Two uprights, 100 mm apart, form the mast of a 180 kg lifting arm that swings between them. Design the near one. Measure from its foot, on its centreline. A foot plate lies at 0 and a cap plate at 1,260 mm, both steel and welded. Two 25 mm pins cross the mast at 110 and 310 mm, each held here in a 40 mm round sleeve, 60 mm long. A 20 mm damper pin crosses at 915 mm, 15 mm toward the load, and may pull 20 kN on the pair. Steel bars tie the uprights together at front and back of the foot, and their weld toes see every lift. The pair carries 6 kN m at the foot, in the arm's plane. The mast works indoors. Forty are needed yearly.

Half of the foot moment, 3 kN m, falls on this upright, and the welds there face repeated load. I choose S355 rectangular tube, 80 × 60 mm with an 8 mm wall, and set the 80 mm side along the arm. Bending is then 3,000,000 / 37,000 = 81 MPa. The toes of the bars' welds stand only about 80 MPa over two million lifts as welded, so they must be ground smooth before coating, which raises that to about 100 MPa. A 4 mm wall would raise the bending stress to about 140 MPa, right beside the weld toes.

The 60 mm width matches the sleeves, so they finish flush. Both sleeve holes are 40 mm and go through both walls.

The damper's pin bears straight on the tube. It is pulled between the uprights and bends, so its end levers against the outer wall with about 3.5 kN, and the inner wall carries 10 + 3.5 = 13.5 kN: 13,500 / (8 × 20) = 84 MPa. S355 yields at 355 MPa, so the pin needs no sleeve. Its hole is reamed through the welded mast, 0.03 mm under the pin's size, which keeps the holes of both uprights in line and the pin tight.

The tube is sawn square to 1,260 mm and drilled.

CAD program (FreeCAD, mm):

```python
"""Near upright."""

import FreeCAD as App
import Part
from FreeCAD import Vector

DOWEL_GRIP = 0.03  # the damper pin's hole is reamed so much under the pin's size
FOOT_Z = 1740
FOOT_T = 20
CAP_Z = 3020
UPRIGHT_W, UPRIGHT_H, UPRIGHT_WALL, UPRIGHT_R = 80, 60, 8, 10  # hot-finished tube
UPRIGHT_SLEEVE_D = 40  # welded through the tube at each 25 mm pin
MAST_Z = FOOT_Z + FOOT_T
UPRIGHT_L = CAP_Z - MAST_Z
PIVOT_Z = 2070
LINK_DROP = 200
DAMPER_X = 15
DAMPER_Z = 2675
DAMPER_PIN = 20
DAMPER_HOLE = DAMPER_PIN - DOWEL_GRIP


def rounded_bar(w, h, radius, length):
    bar = Part.makeBox(w, h, length, Vector(-w / 2, -h / 2, 0))
    corners = [e for e in bar.Edges if e.BoundBox.ZLength > length / 2]
    return bar.makeFillet(radius, corners)


def hollow_section(w, h, wall, radius, length):
    outer = rounded_bar(w, h, radius, length)
    inner = rounded_bar(w - 2 * wall, h - 2 * wall, radius - wall, length)
    return outer.cut(inner)


def cross_hole(x, z, diameter):
    return Part.makeCylinder(diameter / 2, 2 * UPRIGHT_H, Vector(x, -UPRIGHT_H, z), Vector(0, 1, 0))


MAST_PIVOTS = (PIVOT_Z - MAST_Z, PIVOT_Z - LINK_DROP - MAST_Z)

upright = hollow_section(UPRIGHT_W, UPRIGHT_H, UPRIGHT_WALL, UPRIGHT_R, UPRIGHT_L)
for z in MAST_PIVOTS:
    upright = upright.cut(cross_hole(0, z, UPRIGHT_SLEEVE_D))
upright = upright.cut(cross_hole(DAMPER_X, DAMPER_Z - MAST_Z, DAMPER_HOLE))

result = upright
Part.show(result)
```
